On a transporter, the boom of a 9.1 t handler is chained down at two points under the front end of its middle section. Design one such point.
- It is welded to the flat underside of the section, 105 mm from the centre plane. The flat ends 118 mm from that plane.
- Lengthwise, 138 mm of the underside is free, between a collar in front and the mouth of the next section behind. The collar's rear face leans forward by 18 degrees as it goes down, and ends 37 mm below the underside.
- The chain hook needs an opening of at least 50 mm, clear below the collar.
- Braking at 0.8 g pulls 71 kN on the two points, so 36 kN on each, in any direction within the lengthwise vertical plane.
- Quantity: 600 a year.

The pull stays in one plane, so a flat plate on edge is enough. I use 20 mm S355, laser-cut and welded upright, which also fits between the 105 mm line and the end of the flat.

The hole is 56 mm, for easy hooking, in a head of 50 mm radius. That leaves 22 mm of steel all round, and a straight pull gives 36,000 / (2 x 22 x 20) = 41 MPa.

The hole's centre hangs 112 mm below the section, which puts the head below the collar. A lengthwise pull then bends the foot. With a foot 90 mm long the stress is 36,000 x 112 / (20 x 90² / 6) = 149 MPa, less than half of yield.

The foot sits towards the rear of the head, so the front edge slopes forward by about 19 degrees. It runs nearly parallel to the collar and leaves room for the weld.

CAD program (CadQuery, mm):

```python
"""Lashing eye. The origin is the centre of the hole, x points to the rear of the boom, and the section's underside lies at z = top."""

from math import acos, atan2, cos, hypot, sin
import cadquery as cq

MIDDLE = (286, 366, -5475, 0)
LASHING_EYE = (-5465, -295)


def tangent(x, y, r, side):
    """Where the line from (x, y) touches a disc of radius r at the origin; side is 1 or -1."""
    turn = atan2(y, x) + side * acos(r / hypot(x, y))
    return r * cos(turn), r * sin(turn)


top = -MIDDLE[1] / 2 - LASHING_EYE[1]

result = (
    cq.Workplane("XZ")
    .moveTo(*tangent(75, top, 50, -1))
    .lineTo(75, top)
    .lineTo(-15, top)
    .lineTo(*tangent(-15, top, 50, 1))
    .threePointArc((0, -50), tangent(75, top, 50, -1))
    .close()
    .moveTo(0, 0)
    .circle(56 / 2)
    .extrude(20 / 2, both=True)
)
```
